Wires pass through the middle of a motor that spins at 2,500 rpm. This part shields them, and it also carries the joint's slow output rotation back to an encoder at the far end.

Positions along the axis, from the front face of the output bearing's inner ring (z = 0):
- Inner ring: bore 19 mm, z = 0 to 17. The part is fixed here.
- In front of it, a recess in the output flange, 24.2 mm across and 1.8 mm deep. The part must not be clamped there. The flange's own bore is 16 mm.
- V-ring seal for a 19 mm shaft, near z = 31 to 35.
- Spinning rotor: bore 20 mm, z = 34.5 to 103.7.
- Ball bearing, bore 18 mm, 4 mm wide, from z = 104.1.
- Encoder ring, bore 18 mm, from z = 108.1 to 112.1.

The wire bundle is 6.4 mm thick and twists by 175° each way. Torque is negligible. Build 4,500 a year.

The encoder ring must run true, so all seats are turned on one axis from 6061. The load is almost nil, and aluminium keeps the part light.

The body is 18.96 mm across, which leaves a glue line in the 19 mm inner ring and 0.52 mm all round to the spinning rotor. A 16 mm bore matches the flange's, so the wires meet no step, and it gives the 6.4 mm bundle room to twist. The wall is then about 1.5 mm.

A collar 24 mm across and 1.5 mm thick stops against the inner ring and sets the length. In the 1.8 mm recess it keeps 0.3 mm free, so the flange's screws never squeeze it.

At z = 104.1 the tube steps down to 17.99 mm. The shoulder locates the ball bearing, and the encoder ring slides on after it. The end is chamfered to lead both on.

The part in build123d (millimetres):

```python
"""Large cable tube. Z runs the same way as in the brief, but the front face of the bearing's inner ring, the brief's z = 0, lies at z = -59.5 here."""

import math
from types import SimpleNamespace
from build123d import *

FIT = 0.02  # off the radius of a pilot
GEAR_FIT = 0.005  # off the radius of the gear's pilots, which are H6 and h5, and of the seats that a ball bearing slides on


def two_sizes(**rows):
    return [SimpleNamespace(**{name: pair[k] for name, pair in rows.items()}) for k in (0, 1)]


LARGE, SMALL = two_sizes(
    name=("Large", "Small"),
    r=(58, 38), wall=(4, 3), blend=(4, 3),
    end=(-63, -49), face=(-65.5, -51.5),  # the housing's end, the output face
    nose_r=(55.8, 36.3),  # the housing's end under the seam band
    crease=(-47, -35), crease_slope=(14, 10), crease_step=(0.7, 0.6),
    rim=(45, 31.5), rim_slope=(13, 11),
    branch=(75, 51), branch_r=(56, 36),
    top=(80, 60), cap_r=(56, 36.4), cap_wall=(2.4, 1.6), cap_roof=(3.4, 2), cap_edge=(3, 3), bead=(3.5, 2.5), crown=(0, 1.5),
    cap_angles=((45, 135, 225, 315), (60, 180, 300)), cap_pocket=(3.2, 4.5), pocket_d=(8.6, 6),
    dowel=(4, 3), dowel_length=(16, 12),
    # module face: pilot and screw ring
    bolt_r=(50, 31.5), bolts=(12, 6), bolt=(4, 3), bolt_depth=(8.5, 7), bolt_phase=(22.5, 42.5),
    pilot_r=(44, 26), pilot=(7, 6), branch_flange=(12, 9.5),
    # shelf that carries the drive, and bosses for the cap's posts
    shelf=(-34.5, -30), shelf_t=(8, 6), skirt_r=(54.4, 35.2), boss=(34, 23.5), boss_r=(3.7, 3.2), post=(40, 30), post_screw=(3, 2.5),
    # output flange and cable tube
    flange_r=(54, 34.8), flange_t=(5, 4), well_r=(30, 17), hub_bolt_r=(23.5, 10.5), hub_bolts=(8, 6), hub_bolt=(5, 3),
    tube_r=(9.5, 5.5), tube_bore=(8, 4.25), tube_collar=(12, 7.5),
    # crossed roller bearing, which the gear's maker supplies with it; it may be tilted by a third of its static moment rating
    seat=(-59.5, -47.5), cup=(-41, -35), race_r=(32, 16.5), roller_d=(5, 3), row=(-47.5, -39), tilt=(220, 41), bearing_r=(45, 26.5), tie_head=(-53, -43), tie_length=(50, 40),
    # strain wave gear
    gear=(25, 14), pitch_r=(31.75, 17.8), spline_r=(44, 25), spline_w=(10, 6), tie_r=(40, 22), o_ring=(70, 38), cord=(1, 0.6),
    cup_boss_r=(20, 11.5), cup_boss=(5, 3), cup_bolt_r=(15, 8.5), cam_hub_r=(17, 11), cam_hub=(6, 5), cam_bore=(12, 7.25), cam_flat=(11.4, 6.85), cam_neck_r=(14, 8.5),
    case_r=(46, 28), case_bore=(32.75, 18.5), lug_r=(53.9, 34.7), scallop_at=(53, 40),
    # motor
    floor=(-9, -11), stator_r=(42.5, 25), gap_r=(31.5, 17.5), rotor_bore=(25.5, 13), stack=(6.5, 3), stack_l=(18, 8), overhang=(1, 2), winding=(5.5, 4), lead_d=(2, 1.4), motor_amps=(9.4, 1.6),
    ball_bearing=("6805", "6802"), journal_r=(12.5, 7.5), ball_r=(18.5, 12), ball_w=(7, 5), shaft_bore=(10, 6),
    front_bearing=(-4.5, -7), seal_r=(17.5, 11.5), seal_w=(4, 3), retainer_r=(21.5, 15),
    # pin brake
    brake=(27, 16), brake_t=(2, 1.5), brake_bore=(21, 14.5), brake_r=(27, 17.5), tooth_r=(32, 22), clutch_r=(17.5, 11.5), clutch_screw=(8, 5),
    spring_t=(1.7, 0.5), spring_strip=(0.5, 0.25), spring_turns=(2, 1), spring_waves=(3, 4), spring_free=(5.2, 2.2), spring_force=(245, 34), spring_shim=(0.3, 0),
    plate=(35, 21.6), plate_t=(8.6, 6.6), pin_at=(29.5, 20), pin_d=(4, 3), coil_d=(16, 12), coil_l=(20, 16), coil_thread=(10, 8),
    # encoders and drive board
    ring_r=(18, 12), steady_bore=(9, 5), steady_r=(12, 7.5), steady_w=(4, 3),
    board_r=(45, 27.5), board_post_r=(37, 21.5), board_post=(12, 10), bundle_r=(3.2, 2.1), leg_bow=(2.5, 0.5), mount_z=(32.3, 18), mount_angle=(15, 0),
    inner_socket=((37.5, 272, 178), (14, 0)), outer_socket=((22.5, 12), (21, 0)), motor_socket=((14, 90, 180), (17.5, 90)),  # radius, angle, turn
    brake_socket=((14.5, 180), (12, 251, 19)), encoder_socket=((38, 301.5, 58.5), (18.5, 270)),
    # ratings at the joint: the gear's limits for average and for repeated peak torque, and degrees a second
    rated=(133, 13.5), peak=(207, 34), speed=(150, 180),
)
FLOOR_T = 9
RING_W = 3
BOARD_T = 1.6
CUP_PILOT = 1.5
LINING_T = 0.5
TUBE_COLLAR_T = 1.5
READER = (15, 7, 8)
READER_GAP = 0.4
for m in (LARGE, SMALL):
    m.flange_rim, m.flange_top = m.face + m.flange_t, m.seat + 1
    m.spline = m.floor - m.spline_w
    m.dog_z = m.spline - m.cam_hub / 2
    m.roller = m.roller_d / math.sqrt(2)
    m.cup_seat, m.floor_top, m.retainer = m.cup - CUP_PILOT, m.floor + FLOOR_T, m.front_bearing + m.ball_w
    m.spring_seat = m.brake + m.brake_t + LINING_T
    m.clutch = m.spring_seat + m.spring_shim + m.spring_t
    m.plate_r, m.plate_top = m.stator_r + 0.5, m.plate + m.plate_t
    m.steady = m.plate_top + 1
    m.tail, m.tube_end = m.steady - 0.4, m.steady + m.steady_w + 1 + RING_W
    m.tie_post = -m.bundle_r - 1.8
    m.board = m.plate_top + m.board_post
    m.board_top = m.board + BOARD_T
    m.reader_y, m.reader_z = -(m.ring_r + READER_GAP + READER[1] / 2), m.tube_end - READER[2]  # its top is level with the output ring's in both sizes
    m.reader_land = round(m.reader_z - m.plate_top, 3)
    m.lead_r = (m.stator_r + m.case_r) / 2 - 0.2
    m.lead_z = m.stack + m.stack_l + m.winding / 2
    m.dowel_floor, m.slot_w, m.slot_depth = m.branch_r - 2 - m.dowel_length, m.dowel + FIT, m.pilot - 1
    m.boss_bore = m.case_r + 0.5
    m.scallop_r = m.scallop_at - m.case_r - 0.1


def section(*corners):
    """Half section about Z through (r, z) corners; a third number chamfers the corner."""
    points = []
    for k, corner in enumerate(corners):
        here = Vector(corner[:2])
        sides = (corners[k - 1], corners[(k + 1) % len(corners)])
        points += [here + (Vector(side[:2]) - here).normalized() * corner[2] for side in sides] if len(corner) > 2 else [here]
    with BuildSketch(Plane.XZ, mode=Mode.PRIVATE) as sketch:
        with BuildLine():
            Polyline(*points, close=True)
        make_face()
    return sketch.sketch


m = LARGE

low, end = m.seat - TUBE_COLLAR_T, m.steady_bore - GEAR_FIT
with BuildPart() as tube:
    revolve(section((m.tube_bore, low), (m.tube_collar, low, 0.3), (m.tube_collar, m.seat), (m.tube_r - FIT, m.seat), (m.tube_r - FIT, m.steady), (end, m.steady),
                    (end, m.tube_end, 0.2), (m.tube_bore, m.tube_end, 0.3)), Axis.Z)

result = tube.part
```
